Design the bolt that clamps brackets to the main cross tube of a field robot without drilling the tube. The tube is 180 x 180 mm with 12 mm outer corners. The bolt goes round three sides of it. On the fourth side lies a 10 mm steel plate with 17.5 mm holes, 196.4 mm apart, for M16 lock nuts 19.6 mm high. Rough ground pulls each leg with up to 17 kN, and the joint must not work loose. Expect mud, fertiliser dust and occasional removal when a bracket is moved. The machine takes eight and we build five machines, so 40 a year.

The plate's holes set the legs 196.4 mm apart on their centre lines. With 16 mm bar that leaves 0.2 mm between each leg and the tube, so the bolt also locates the bracket.

Round S355 bar is threaded at both ends while still straight, then bent and zinc-plated. The two bends have an inner radius of 12.5 mm, close to the tube's 12 mm corner, so the crown lies flat on the tube's face.

From the crown's centre line the legs rise 222.6 mm: half the bar, 180 of tube, 10 of plate, 19.6 of nut and 5 to spare, which fills the lock nut's insert.

A leg yields at 157 mm² x 355 MPa = 56 kN, over three times the 17 kN pull. That leaves room for a preload well above the working load, which is what keeps the joint shut. Each nut is tightened to 100 N m beyond its own drag: with a nut factor of 0.2 that gives 100 / (0.2 x 0.016) = 31 kN a leg, 1.8 times the pull and 56% of yield.

The part in OpenSCAD (millimetres):

```openscad
// Main U-bolt.

$fn = 96;

LOCK_NUT_HEIGHT = 19.6;  // ISO 7040, M16
MAIN = 180;
PLATE = 10;
U_PLAY = 0.2;  // between a U-bolt's leg and the tube

d = 16;
grip = MAIN + PLATE;
eps = 0.01;

// From a tube's middle to a leg of its U-bolt.
function legs(size, d) = size / 2 + U_PLAY + d / 2;

// Half span, bend radius and leg length on the centre line
half = legs(MAIN, d);
bend = 12.5 + d / 2;
leg = d / 2 + grip + LOCK_NUT_HEIGHT + 5;

// One leg with its bend, on the +x side.
module bent_leg() {
    translate([half, 0, bend - eps])
        cylinder(d = d, h = leg - bend + eps);
    translate([half - bend, 0, bend])
        rotate([-90, 0, 0])
            rotate_extrude(angle = 90)
                translate([bend, 0])
                    circle(d = d);
}

// The crown's middle is the origin, the legs point to +z.
module u_bolt() {
    union() {
        rotate([0, 90, 0])
            cylinder(d = d, h = 2 * (half - bend + eps), center = true);
        bent_leg();
        mirror([1, 0, 0])
            bent_leg();
    }
}

u_bolt();
```
